At the tip of each drone arm, a piece must tie the arm's tube to the motor's plate and to the plastic pod round them.

Datum: the tube's axis, and the tube's end as z = 0, with the rotor's axis 22 mm beyond it.
- The tube is a thin cone, 35.0 outside at its end and 35.6 at 22 mm back. A 4.1 hole in its underside, 11 back, sets it upright.
- The motor's plate is 3 thick, with its underside 21 above the axis. It has four M3 threads, 23.5 either side of centre and 6.5 before and behind the 11 mm line, and 3.1 holes for two 3 mm dowels at ±23.5 on that line.
- The pod's floor is 24.4 below the axis, and an M4 screw comes up through it on the same line.

The rotor lifts with up to 80 N and twists with 2.5 N m. The motor has to come out for service from above, with its screws reached from below. The pod is open to damp air. We need 480 a year.

The mount has three neighbours, so its section is a ring for the tube, a flange on top for the plate and a foot below for the pod. I mill it from 6061-T6 flat bar, 22 mm long.

The bore follows the tube's taper with 0.15 of glue all round. A plain bore would leave the glue uneven. The ring is 39.2 outside, which leaves 1.65 mm of wall at the thinner end, before the mouth's chamfer.

The flange is 56 wide and 5 thick. Lift acts 33 mm from its middle, so it makes 80 × 0.033 = 2.6 N m. Over screw rows 13 mm apart that is about 100 N a screw, plus 20 N of direct pull, which is little for M3. The screws pass up through clearance holes, and two dowels in 2.98 holes place the motor before any screw is in.

The foot is 10 wide and tapped M4 right through into the bore. The pod's screw goes on into the hole in the tube, so it also sets the rotor's axis upright.

CAD program (CadQuery, mm):

```python
"""Motor mount. It lies flat: z runs outward along the arm, and y points up. The origin is on the tube's axis at the mount's middle, 11 mm back from the tube's end."""

import math
import cadquery as cq

CLEAR = {2.5: 2.9, 3: 3.4, 4: 4.5}  # clearance holes
GLUE = 0.15  # bond line
STUB_END = 307
SOCKET_NOSE = 15
KEY_HOLE = 2.98
JOINT_X = STUB_END + SOCKET_NOSE
SPIGOT_FLANGE = 3
TUBE_X, TUBE_END = JOINT_X + SPIGOT_FLANGE, 803
TUBE_L = TUBE_END - TUBE_X
TUBE_ROOT_D = 48
TUBE_TIP_D = 35
TUBE_TAPER = (TUBE_ROOT_D - TUBE_TIP_D) / 2 / TUBE_L
POD_WALL = 1.6
POD_BOTTOM = -26
PLATE_Z = 21
MOUNT_L, MOUNT_D, MOUNT_W, MOUNT_FLANGE, MOUNT_FOOT = 22, 39.2, 56, 5, 10
MOUNT_SCREW = (6.5, 23.5)
MOUNT_SOLE = POD_BOTTOM + POD_WALL + GLUE


def tube_radius(z):
    return TUBE_ROOT_D / 2 - TUBE_TAPER * z


def mount_body():
    ring, sole = MOUNT_D / 2, MOUNT_SOLE
    flange = (
        cq.Workplane("XY", origin=(0, PLATE_Z - MOUNT_FLANGE / 2, 0))
        .box(MOUNT_W, MOUNT_FLANGE, MOUNT_L)
        .edges("|Z")
        .fillet(1)
    )
    foot = cq.Workplane("XY", origin=(0, sole, 0)).box(
        MOUNT_FOOT, -sole, MOUNT_L, centered=(True, False, True)
    )

    def on_ring(edge):
        c = edge.Center()
        return abs(math.hypot(c.x, c.y) - ring) < 1e-4 and abs(c.y) > 1

    return (
        cq.Workplane("XY")
        .circle(ring)
        .extrude(MOUNT_L / 2, both=True)
        .union(flange)
        .union(foot)
        .edges("|Z")
        .filter(on_ring)
        .fillet(3.2)
    )


def mount_bore(z):
    """The radius of the bore, which follows the tube's taper."""
    return tube_radius(TUBE_L - MOUNT_L / 2 + z) + GLUE


bore = cq.Solid.makeCone(
    mount_bore(-MOUNT_L / 2),
    mount_bore(MOUNT_L / 2),
    MOUNT_L,
    pnt=cq.Vector(0, 0, -MOUNT_L / 2),
)

mount = (
    mount_body()
    .cut(cq.Workplane(obj=bore))
    .edges("%CIRCLE")
    .filter(lambda edge: edge.IsClosed())
    .chamfer(0.4)
)
sole_hole = cq.Workplane("XZ", origin=(0, MOUNT_SOLE, 0)).circle(2).extrude(-MOUNT_D / 2)
screws = (
    cq.Workplane("XZ", origin=(0, PLATE_Z, 0))
    .rarray(2 * MOUNT_SCREW[1], 2 * MOUNT_SCREW[0], 2, 2)
    .circle(CLEAR[3] / 2)
    .extrude(MOUNT_FLANGE)
)
dowels = (
    cq.Workplane("XZ", origin=(0, PLATE_Z, 0))
    .rarray(2 * MOUNT_SCREW[1], 1, 2, 1)
    .circle(KEY_HOLE / 2)
    .extrude(MOUNT_FLANGE)
)

result = mount.cut(sole_hole).cut(screws).cut(dowels)
```
